- Insulating base of the switch in a 250 V, 1 A lamp socket, directly above the bulb. One per socket, 500,000 a year.
- Datum: the joint with the upper block, z = 0, up positive.
- A ratchet wheel, 17 mm across, turns on a 3 mm post whose end is at z = -10.5. Its lowest point is at -8.3.
- Two contact leaves lie at z = -9.6, riveted at radius 8.2, at 60° and 240°. The wheel drags them sideways.
- Upright terminals at 60° and 150°, 4 mm wide. The one at 150°, the neutral, has an arm to the screw shell's rivet at 180°.
- The screw shell seats at z = -12.8, with rivets at radius 9.7, 0° and 180°.
- The bulb's contact spring is fixed below at 240°. Its tip's upper face, 3 mm past the axis, rests at -16.1 and may rise 1.5.
- The block stands on a card tube, 29.3 mm inside and 31.0 outside, whose edge is at -11.3. The chain pulls it down with 90 N, about 25 mm from the axis at 0°; the cap above keeps it from tipping.
- Two 2.2 mm screws from above, at radius 12.8, 115° and 295°, reach z = -6.8.
- A chain channel crosses the joint at 0°. The bent bracket of the chain's guide sits there, half in each block: 9 mm high and 6.8 mm wide, with ears 9 mm wide at 11.6 to 13.0 mm from the axis.

Heat from the bulb and the many live pieces point to phenolic, compression-moulded, with pockets that open along the axis and 1° of draft on most walls.

The chamber's floor is at -9.6. Terminals lie in deeper slots, 4.4 mm wide, that stop them turning; the floor under the neutral is 1.2 mm. The brushes have fitted pockets, but these are open on the side towards which the wheel drags the leaves. A nib, 2 mm across and 1 mm high, holds each brush there.

A boss round the post ends 0.15 mm under the wheel. The post's hole goes to -11.0, so a long pin cannot hold the blocks apart. Pilot holes of 1.95 mm let the screws cut their own thread over 6.8 mm.

Outside, a shoulder about 0.6 mm wide stands on the card: 90 N over 55 mm² is 1.6 MPa on average. But the chain hangs 25 mm from the axis, outside the card's 15 mm, so the block leans on the card at 0°. With the far side held down by the cap, the peak is about 1.6 × (1 + 2 × 25 / 15) = 7 MPa. Dry card bears some 10 MPa or more along its plane, so it holds, but without much to spare. Underneath, a stop 1.8 mm high halts the contact spring after its 1.5 mm.

The model, in CadQuery:

```python
"""Lower block."""

from math import acos, cos, degrees, radians, sin, tan
import cadquery as cq

CHAIN_Z = 40.3
LINER_R = 15.5
PLY = 0.4
BODY_LINER_Z = 25.5
LAP = 3.5
GLUE = 0.03
BRACKET_X = 17.2
BRACKET_W = 6.8
BRACKET_H = 9
BRACKET_LEG = 5.6
EAR_L = 1.4
EAR_W = 9
KINK_X = 14.7
CHANNEL = 3.8
DRAFT, PIN_DRAFT, PLAY = 1, 0.6, 0.2
BLOCK_R = 15.45
LOWER_H = 12.8
CHAMBER_R = 10
FLOOR = 1.2
DECK = -9.6
ROOF = 9.6
LIVE = 60
NEUTRAL = 150
RIVET_R = 8.2
RIVET_HOLE = 2.1
FOOT_W = 4
LONG_R = 9.7
LONG_AT = 30
LONG_HOLE = 2.6
WELL_R = 2.6
SCREW_R = 12.8
SCREW_AT = 115
SCREW_SEAT = 6.2
SCREW_L = 13
SCREW_PILOT = 1.95
POST_L = 20
POST_HOLE = 3.1
POST_PLAY = 0.6
HUB_R = 3.3
PITCH_R = 8
RATCHET_Z = -5.8
COLLAR_H = 2.5
BRUSH_T = 0.25
BRUSH_TIP = -3.7
BRUSH_IN = 5.2
BRUSH_OUT = 7.9
BRUSH_BACK = 11.8
BAY_X, BAY_Y, BAY_R, NIB_D, NIB_H = 9.2, 3, 1.05, 2, 1
PLATE_T = 0.8
PLATE_X = 11.6
E27_DEPTH = 17
SCREW_SHELL_H = 20.5
CONTACT_T = 0.2
CONTACT_W = 6
CONTACT_NOSE = 2
CONTACT_TIP = -3.2
CONTACT_TRAVEL = 1.5
INNER_LINER_R = LINER_R - PLY - GLUE
LEAVE_AT = 360 - degrees(acos(PITCH_R / KINK_X))
GRIP = BRUSH_T + PLATE_T + FLOOR
LIVE_FOOT, NEUTRAL_FOOT, CONTACT_Z = DECK - PLATE_T, FLOOR - LOWER_H, DECK + BRUSH_T - GRIP
CONTACT_DROP = CONTACT_Z + LOWER_H + SCREW_SHELL_H - E27_DEPTH
HEEL, TOE = RIVET_R - FOOT_W / 2, RIVET_R + FOOT_W / 2 - PLAY
BRUSH_PLAN = [(HEEL, -FOOT_W / 2, 1.5), (TOE, -FOOT_W / 2, 1), (TOE, FOOT_W / 2, 1.2), (BRUSH_BACK, 3.6, 1.5), (BRUSH_BACK, BRUSH_OUT, 2.2), (4, BRUSH_OUT, 5),
              (BRUSH_TIP, 7.2, 0.4), (BRUSH_TIP, 5.8, 0.4), (BAY_X, BRUSH_IN, BAY_R), (BAY_X, BAY_Y, BAY_R), (HEEL, BAY_Y, 0.5)]


def polar(r, angle, z=0):
    return cq.Vector(r * cos(radians(angle)), r * sin(radians(angle)), z)


def facing(angle, z):
    """A level workplane whose x axis points at this angle."""
    return cq.Workplane(cq.Plane((0, 0, z), polar(1, angle), (0, 0, 1)))


def plan(points):
    """A closed outline through (x, y, corner radius)."""
    face = cq.Face.makeFromWires(cq.Wire.makePolygon([cq.Vector(x, y, 0) for x, y, _ in points], close=True))
    for x, y, r in points:
        corner = cq.Workplane(obj=face).vertices(cq.selectors.NearestToPointSelector((x, y, 0)))
        face = face.fillet2D(r, corner.vals())
    return face.outerWire()


def rounded(r, angle, z, length, width, corner):
    """Outline of a rounded rectangle at a polar place, its length along the radius."""
    return (
        facing(angle, z)
        .center(r, 0)
        .rect(length - 2 * corner, width - 2 * corner)
        .offset2D(corner)
        .val()
    )


def drafted(outline, height, taper=-DRAFT):
    """A body on a level outline with sharp corners kept sharp; a negative taper widens it."""
    end = outline.offset2D(-abs(height) * tan(radians(taper)), "intersection")[0]
    return cq.Workplane(obj=cq.Solid.makeLoft([outline, end.moved(cq.Location((0, 0, height)))]))


def guide_seat():
    """Lower half of the chain's channel and of the T-slot for the bracket."""
    start, end = polar(PITCH_R, LEAVE_AT), cq.Vector(KINK_X, 0, 0)
    height = (BRACKET_H + PLAY) / 2
    level = cq.Workplane(origin=(0, 0, -height))
    ears = level.center(BRACKET_X - BRACKET_LEG + EAR_L / 2, 0).rect(EAR_L + PLAY, EAR_W + PLAY).val()
    leg = (
        cq.Workplane(origin=(0, 0, -height))
        .center(BRACKET_X - BRACKET_LEG / 2 + PLAY, 0)
        .rect(BRACKET_LEG, BRACKET_W + PLAY)
        .val()
    )
    return (
        cq.Workplane()
        .pushPoints([(start + end) * 0.5])
        .slot2D((end - start).Length + CHANNEL, CHANNEL, LEAVE_AT + 90 - 360)
        .extrude(-CHANNEL / 2)
        .union(drafted(ears, height))
        .union(drafted(leg, height))
    )


def lower_outside():
    """Its shoulder stands on the card tube."""
    shoulder = cq.Workplane().circle(BLOCK_R).extrude(BODY_LINER_Z + LAP - CHAIN_Z, taper=DRAFT)
    return shoulder.union(cq.Workplane().circle(INNER_LINER_R - PLY).extrude(-LOWER_H, taper=DRAFT))


def neutral_arm(play=0):
    """It runs sideways from the neutral's foot to a rivet of the screw shell."""
    eye = polar(LONG_R, LONG_AT)
    arm = cq.Workplane().center((HEEL + TOE) / 2, eye.y / 2).rect(TOE - HEEL - 1 + 2 * play, eye.y).val()
    return drafted(arm, -NEUTRAL_FOOT).union(
        cq.Workplane().center(eye.x, eye.y).circle(WELL_R - 2 * PLAY + play).extrude(-NEUTRAL_FOOT, taper=-DRAFT)
    )


slot_w = FOOT_W + 2 * PLAY
pocket = plan([*BRUSH_PLAN[:5], (HUB_R, BRUSH_OUT, 1)]).offset2D(PLAY)[0]
block = lower_outside().cut(
    cq.Workplane(origin=(0, 0, DECK)).circle(CHAMBER_R - PLAY).extrude(-DECK, taper=-DRAFT)
)

# Pockets that keep the brushes and terminals from turning, and wells that keep the neutral away from the brushes
brush_room = drafted(pocket, -DECK).translate((0, 0, DECK))
for angle in (LIVE, LIVE + 180):
    block = block.cut(brush_room.rotate((0, 0, 0), (0, 0, 1), angle))
for angle, floor in ((LIVE, LIVE_FOOT), (NEUTRAL, NEUTRAL_FOOT)):
    foot = rounded((HEEL + PLATE_X) / 2, angle, floor, PLATE_X - HEEL + 2 * PLAY, slot_w, 0.4)
    block = block.cut(drafted(foot, -floor))
block = block.cut(neutral_arm(PLAY).rotate((0, 0, 0), (0, 0, 1), NEUTRAL).translate((0, 0, NEUTRAL_FOOT)))
for turn, floor in ((0, NEUTRAL_FOOT), (180, NEUTRAL_FOOT + PLATE_T)):
    block = block.cut(
        cq.Workplane(origin=polar(LONG_R, NEUTRAL + LONG_AT + turn, floor))
        .circle(WELL_R)
        .extrude(-floor, taper=-DRAFT)
    )

# A nib in each brush's bay holds it against the ratchet's drag, on the side where its pocket is open
nib_x, nib_y = BAY_X - BAY_R, (BAY_Y + BRUSH_IN) / 2
block = block.union(
    facing(LIVE, DECK)
    .pushPoints([(nib_x, nib_y), (-nib_x, -nib_y)])
    .circle(NIB_D / 2)
    .extrude(NIB_H, taper=DRAFT)
)
block = block.union(
    cq.Workplane(origin=(0, 0, DECK)).circle(HUB_R).extrude(RATCHET_Z - DECK - COLLAR_H - 0.15, taper=DRAFT)
)
block = block.cut(guide_seat())

# Underside: a stop that keeps the bulb's tip over 2 from the neutral, a groove for the centre contact, a well for the live rivet
stop = rounded(-CONTACT_TIP, LIVE, -LOWER_H, CONTACT_NOSE, CONTACT_W, 0.4)
block = block.union(drafted(stop, CONTACT_Z - CONTACT_DROP + CONTACT_T + CONTACT_TRAVEL + LOWER_H, DRAFT))
groove = rounded((TOE + HUB_R) / 2 - PLAY, LIVE + 180, CONTACT_Z + CONTACT_T,
                 TOE - HUB_R + 4 * PLAY, CONTACT_W + PLAY, 1)
block = block.cut(drafted(groove, -FLOOR - 1))
block = block.cut(
    cq.Workplane(origin=polar(RIVET_R, LIVE, LIVE_FOOT - FLOOR)).circle(slot_w / 2).extrude(-LOWER_H)
)
for r, angle, hole in ((RIVET_R, LIVE, RIVET_HOLE), (LONG_R, NEUTRAL + LONG_AT, LONG_HOLE)):
    block = block.cut(
        facing(angle, -LOWER_H).pushPoints([(r, 0), (-r, 0)]).circle(hole / 2).extrude(LOWER_H + DECK)
    )
block = block.cut(
    facing(SCREW_AT, 0)
    .pushPoints([(SCREW_R, 0), (-SCREW_R, 0)])
    .circle(SCREW_PILOT / 2)
    .extrude(SCREW_SEAT - SCREW_L - 0.7, taper=PIN_DRAFT)
)
block = block.cut(cq.Workplane().circle(POST_HOLE / 2).extrude(-(POST_L - ROOF + POST_PLAY)))

result = block
```
